- Clamps one guide roller under the carriage of a linear axis. Four per axis, 200,000 a year, all alike.
- Datum: the roller's lower face.
- Roller inner ring: 4 bore, 7 outside, 7 wide. Above it, a spacer 1.5 thick with a 4.2 bore.
- Above the spacer, at 8.5, two positions have an M4 thread 10 deep in aluminium. The other two have a plain 5 mm hole 7 deep, then a steel bar 4 thick, tapped M4.
- Loads: 165 N along the axle, acting 8 from its centre line, with about 200 N sideways at the roller's mid-height, which bends the axle the other way.
- Room below the datum: 5.
- Tightened from below with a key through a 5 mm hole.

A single axle has to suit both positions. The steel bar ends 8.5 + 7 + 4 = 19.5 mm above the datum, so the shank is 19.5 mm long; in the aluminium it stands 1 mm proud. The last 12 mm is threaded M4.

The plain shoulder is 3.9 mm in diameter and 6.4 mm long, shorter than the roller's ring, so the head clamps the ring and never bottoms on the shoulder. The 6.6 mm head is 2.8 mm high, well inside the 5 mm of room, and its 2.5 mm hexagon socket takes a key that passes the access hole.

With no help from the clamped faces or the sideways load, the thread core sees 165 x 8 / 3.04 = 434 MPa. Class 8.8, with 640 MPa yield, leaves room for the tension from tightening. At 200,000 a year, cold heading and thread rolling in 23MnB4 waste almost no steel. Hardening and nickel plating follow.

The model, in CadQuery:

```python
"""Roller axle."""

import math

import cadquery as cq

AXLE_D, AXLE_SHOULDER, AXLE_L, AXLE_THREAD = 3.9, 6.4, 19.5, 12
AXLE_HEAD_D, AXLE_HEAD_H, AXLE_KEY, AXLE_SOCKET = 6.6, 2.8, 2.5, 1.8
AXLE_BLANK_D = 3.55


def axle_profile(thread_r):
    """Head under z = 0, plain shoulder for the roller, M4 end."""
    head, blank = AXLE_HEAD_D / 2, AXLE_BLANK_D / 2
    thread = [(blank, AXLE_L - AXLE_THREAD), (thread_r, AXLE_L - AXLE_THREAD)] if thread_r > blank else []
    return [(0, -AXLE_HEAD_H), (head - 0.3, -AXLE_HEAD_H), (head, 0.3 - AXLE_HEAD_H), (head, 0), (AXLE_D / 2, 0),
            (AXLE_D / 2, AXLE_SHOULDER), (blank, AXLE_SHOULDER + 0.4), *thread,
            (thread_r, AXLE_L - 0.4), (thread_r - 0.3, AXLE_L), (0, AXLE_L)]


key_r = AXLE_KEY / 2 / math.cos(math.pi / 6)
socket = (
    cq.Workplane("XY", origin=(0, 0, -AXLE_HEAD_H))
    .polyline([(key_r * math.cos(i * math.pi / 3), key_r * math.sin(i * math.pi / 3)) for i in range(6)])
    .close()
    .extrude(AXLE_SOCKET)
)

axle = (
    cq.Workplane("XZ")
    .polyline(axle_profile(2))
    .close()
    .revolve(360, (0, 0, 0), (0, 1, 0))
    .cut(socket)
)

result = axle
```
